The taller stands of a conveyor are pairs of folded steel legs that would splay or lean without a cross member. Design that member for the lower part of the stands; three go into each conveyor, 180 a year.

The legs' inner faces are 594 apart. Each leg is 3 mm sheet with a 9 mm hole on its centreline, and an M8 × 16 flange bolt comes through it from outside. Inside, the leg's side flanges leave 64 of width round that hole. A fitter must be able to mount it with a spanner from outside only. There is no steady working load: it keeps the legs parallel while the stand is handled, and when somebody leans on the frame. The hall is dry, the surroundings painted.

Bolts from outside only means that the thread has to be in the member itself. A tube would need a welded plug at each end; solid bar only needs a hole. I take S235 round bar of 16 mm, saw it to 594 and tap both ends M8 in a jig.

The bolt is 16 long and passes 3 of leg, so 13 mm of thread engage, over one and a half diameters. The thread is 24 deep with a drill hole of 29, so the bolt clamps the leg before it can bottom. Round an 8 mm thread the bar leaves 4 mm of wall.

The square-cut ends seat flat on the legs and set their distance. A small countersink leads the bolt in. The bar is powder coated with the threads masked.

The part in FreeCAD (millimetres):

```python
"""Lower rung."""

import FreeCAD as App
import Part
from FreeCAD import Vector

HALF_W = 300  # to the outside of the webs
RAIL_T = 3
EDGE = 0.5
RUNG_D = 16
PITCH = {4: 0.7, 5: 0.8, 6: 1, 8: 1.25, 10: 1.5, 12: 1.75}
TAP_L, TAP_RUN_OUT = 24, 4  # blind threads, and the pitches drilled beyond them
WEB_X = HALF_W - RAIL_T


def turned(*points):
    """Half section of a round piece, from (diameter, z)."""
    corners = [Vector(d / 2, 0, z) for d, z in points]
    return Part.Face(Part.makePolygon(corners + corners[:1]))


def both_ends(half):
    """An outline that is drawn for +z, after its mirror image."""
    return [(d, -z) for d, z in half[::-1]] + half


def tapped_end(d, z, way):
    """Outline of a blind tapped hole in a shaft's end, from its countersunk mouth to the drill's point."""
    core, floor = core_hole(d)
    return [
        (d + 2 * EDGE, z),
        (d, z + way * EDGE),
        (d, z + way * TAP_L),
        (core, z + way * TAP_L),
        (core, z + way * floor),
        (0, z + way * (floor + 0.3 * core)),
    ]


def core_hole(d):
    """Tap drill, and its depth under a blind thread."""
    return round(d - PITCH[d], 1), TAP_L + TAP_RUN_OUT * PITCH[d]


half = WEB_X

section = turned(*both_ends([(RUNG_D, half), *tapped_end(8, half, -1)]))
rung = section.revolve(Vector(0, 0, 0), Vector(0, 0, 1), 360)

result = rung
Part.show(result)
```
